Between two Ø115 housings of a robot arm runs a 5 mm wide seam. Screws are tightened through it, and a rubber band then seals it. A ring has to cover and hold that band.

- One side of the seam turns against the other, up to 175° each way; the ring stays with the band and mustn't touch the turning side.
- Band: Ø114.2 outside when free. It should be pressed in slightly.
- Finished outside: flush with Ø115, nothing for fingers or sleeves to catch on.
- The housings are in place before the ring, and it must come off and go back on for service without taking a new shape.
- Splashes, skin contact, cleaning agents.
- 4,000 a year.

Because the housings are already joined, the ring has to open. I cut it from 0.5 mm stainless 301 strip in spring temper and roll it to Ø115 outside. Even pulled quite straight, the strip bends by only 0.25 / 57.25 = 0.44%, about 840 MPa, which hard 301 takes without set.

It is 4.6 mm wide, so 0.2 mm remain on each side of the seam.

The inside is Ø114, which presses the band in by at least 0.1 mm all round. The band pushes back and keeps the ends under tension.

That tension closes the lock: a dovetail tab 1.5 mm long, 1.2 mm wide at its neck and 2.6 mm at its head, in a matching cut-out with 0.08 mm of play. It lies within the strip's thickness, so no screw or lap stands out.

CAD program (CadQuery, mm):

```python
"""Large cover ring."""

import cadquery as cq

COVER_THICK, COVER_WIDE = 0.5, 4.6
DOVETAIL_NECK, DOVETAIL_HEAD, DOVETAIL_LONG, DOVETAIL_PLAY = 1.2, 2.6, 1.5, 0.08  # locks the ends of a cover ring

neck = 57.5

seam = cq.Workplane("YZ", origin=(0, 0, COVER_WIDE / 2))


def dovetail(play=0):
    """The tab on a cover ring's end at x = 0, with a stub of the strip; grown by the play, it is the room in the other end."""
    root, head = DOVETAIL_NECK / 2, DOVETAIL_HEAD / 2
    tab = seam.polyline([
        (0, -root), (DOVETAIL_LONG, -head), (DOVETAIL_LONG, head), (0, root),
        (0, COVER_WIDE), (-1, COVER_WIDE), (-1, -COVER_WIDE), (0, -COVER_WIDE),
    ]).close()
    if play:
        tab = tab.offset2D(play, "intersection")
    return tab.extrude(neck + 1)


cover = (
    cq.Workplane("XZ")
    .moveTo(-neck + COVER_THICK / 2, COVER_WIDE / 2)
    .rect(COVER_THICK, COVER_WIDE)
    .revolve(360, (0, 0, 0), (0, 1, 0))
)
gap = (
    seam.rect(2 * DOVETAIL_LONG, COVER_WIDE + 1, centered=(False, True))
    .extrude(neck + 1)
    .intersect(dovetail(DOVETAIL_PLAY))
    .cut(dovetail())
)

result = cover.cut(gap)
```
